- Outer side of a track frame on a tracked robot; it holds the outer ends of the wheel axles. One shape should serve left and right: 120 a year.
- Coordinates are y rearward and z up from the floor, in mm.
- M12 axle screws: five rollers at z 100, y 25, 243, 461, 679 and 897; a top roller at (757, 266); an idler at (-227, 178) that slides 40 each way.
- Two 80 mm square tubes pass through at (274, 220) and (870, 220).
- A tension block joins it at y 110 to 130, z 144 to 212, and pushes rearward with up to 11.4 kN.
- A spanner must reach the tension bolt's head (y -62 at mid-travel) and its lock nut (y 92 to 110) from outside, with the track's guard off.
- The plate lies inside the track loop: inner faces at z 45 and 311, radius 133 round the idler.
- A sprocket of radius 154 at (1105, 178) goes on from outside.
- Up to 3.4 kN on each roller axle.

Everything here is a hole in one plane, so I cut the plate by laser from 12 mm S355 and weld it into the frame. Nothing is bent or handed, so the same piece fits both sides.

The outline runs from z 76 to 292, inside the track loop, and narrows at the front to stay within the idler's bend. It stops at y 938, 13 mm short of the sprocket's teeth, so the sprocket comes off without cutting the frame.

Roller holes are 13.5 mm. The idler's slot is 94 long, which gives its screw 40 mm each way. The tube holes are 82 mm square with rounded corners. A rolled 80 mm tube may measure 80.8 mm, so a closer hole of 80.4 mm would stop some of them. At 82 mm every tube slides through, and the welds close the gap of about 1 mm a side.

A window from y -118 to 104 lets a spanner in. Strips of 42 and 64 mm remain above and below it, the lower one with a roller's hole in it. The bolt's head, 12.5 mm thick, sets the window's front edge, as it moves forward with the idler. Behind an edge at y -78 it would begin to slip out of reach after 16 mm, and in the last 11 mm of the 40 it would be wholly hidden, so a worn track couldn't be tightened there. With the edge at y -118, the head still has 16 mm of window ahead of it when the idler is fully forward. That leaves 62 mm to the idler's slot, and strips of 35 and 58 mm above and below at that end.

The part in build123d (millimetres):

```python
"""Outer track plate. With the guard off, a spanner reaches the tension bolt and its lock nut through the window, wherever the idler is set"""

from build123d import *

ADD = Mode.ADD
CUT = Mode.SUBTRACT
ACROSS = {"X": Plane.YZ, "Y": Plane.XZ, "Z": Plane.XY}
CENTRE = [(0, 0)]
LEAD_IN = 0.6                              # chamfer at the mouth of a seat
CLEAR = {3: 3.4, 4: 4.5, 5: 5.5, 6: 6.6, 8: 9, 10: 11, 12: 13.5, 16: 17.5}


def spot(axis, level, at=(0, 0)):
    u, v = at
    return Vector({"X": (level, u, v), "Y": (u, level, v), "Z": (u, v, level)}[axis[-1]])


def toward(side):
    return spot(side, -1 if side[0] == "-" else 1)


def facing(side, level, at=(0, 0)):
    """The place at that level whose z points to that side."""
    return Plane(spot(side, level, at), x_dir=ACROSS[side[-1]].x_dir, z_dir=toward(side)).location


def places(side, level, points):
    return [facing(side, level, at) for at in points]


def outline(*corners):
    """A sketch through corners (u, v), or (u, v, radius) where they are rounded."""
    with BuildSketch() as shape:
        Polygon(*[c[:2] for c in corners], align=None)
        for u, v, radius in [c for c in corners if len(c) > 2]:
            fillet(shape.vertices().sort_by_distance((u, v, 0))[0], radius)
    return shape.sketch


def oblong(u0, u1, v0, v1, radius=0):
    return outline(*[(*c, radius) if radius else c for c in ((u0, v0), (u1, v0), (u1, v1), (u0, v1))])


def discs(d, points):
    with BuildSketch() as shape:
        with Locations(*points):
            Circle(d / 2)
    return shape.sketch


def slots(length, width, points, angle=0):
    with BuildSketch() as shape:
        with Locations(*points):
            SlotOverall(length, width, rotation=angle)
    return shape.sketch


def pad(plane, sketch, start, end, mode=ADD, draft=0):
    """Extrudes a sketch on a plane, from start to end along its normal."""
    way = plane.z_dir * (1 if end > start else -1)
    faces = [plane.offset(start) * face for face in sketch.faces()]
    faces = [face if face.normal_at().dot(way) > 0 else -face for face in faces]
    extrude(faces, amount=abs(end - start), dir=way, taper=draft, mode=mode)


def slab(axis, sketch, start, end, mode=ADD, draft=0):
    turn = -1 if axis == "Y" else 1
    pad(ACROSS[axis], sketch, turn * start, turn * end, mode, draft)


def rods(axis, d, start, end, points=CENTRE, mode=ADD):
    with Locations(*places("+" + axis, (start + end) / 2, points)):
        Cylinder(d / 2, abs(end - start), mode=mode)


def turned(profile, axis="Z", at=(0, 0), mode=ADD):
    """Revolves corners (radius, level) about an axis."""
    place = facing("+" + axis, 0, at)
    revolve(place * (Plane.XZ * outline(*profile)), Axis(place.position, toward(axis)), mode=mode)


def machine(cuts):
    for cut in cuts:
        axis, out = cut.side[1], 1 if cut.side[0] == "+" else -1
        if cut.kind == "flat":
            slab(axis, oblong(*cut.at, cut.d), cut.top, cut.bottom, CUT)
        elif cut.kind == "seat":
            r = cut.d / 2
            for at in cut.at:
                turned([(0, cut.top), (r + LEAD_IN, cut.top), (r, cut.top - out * LEAD_IN), (r, cut.bottom), (0, cut.bottom)], axis, at, CUT)
        else:
            rods(axis, cut.d, cut.top, cut.bottom, cut.at, CUT)


AXLE_Z = 178
TRACK_INSIDE = 133
IDLER = (-227, AXLE_Z)
ROLLER_D = 110
TOP_ROLLER_D = 90
ROLLERS = [(25 + 218 * k, AXLE_Z - TRACK_INSIDE + ROLLER_D / 2) for k in range(5)]
TOP_ROLLER = (757, AXLE_Z + TRACK_INSIDE - TOP_ROLLER_D / 2)
AXLES = [*ROLLERS, TOP_ROLLER, IDLER]
FRAME_THICK = 12
CROSS_TUBE = 80
CROSS_WALL = 4
CROSS_TUBES = [(274, 220), (870, 220)]
YOKE_BACK = -62                            # the front of the tension bolt's head, at mid-travel
IDLER_TRAVEL = 40                          # each way; the bolt's head moves with the idler
TENSION_PLATE = 110


def track_plate(rear):
    with BuildSketch() as shape:
        add(outline((-300, 130, 20), (-90, 76, 40), *rear, (-90, 292, 40), (-300, 226, 20)))
        add(discs(CLEAR[12], AXLES[:-1]), mode=CUT)
        add(slots(94, CLEAR[12], [IDLER]), mode=CUT)
        with Locations(*CROSS_TUBES):
            RectangleRounded(CROSS_TUBE + 2, CROSS_TUBE + 2, 2 * CROSS_WALL, mode=CUT)      # a rolled tube may be 0.8 oversize
    return shape.sketch


sketch = track_plate([(938, 76, 15), (938, 292, 15)]) - oblong(YOKE_BACK - IDLER_TRAVEL - 16, TENSION_PLATE - 6, AXLE_Z - 38, AXLE_Z + 72, 15)
thickness = FRAME_THICK
cuts = ()

with BuildPart() as part:
    slab("X", sketch, 0, thickness)
    machine(cuts)

result = part.part
```
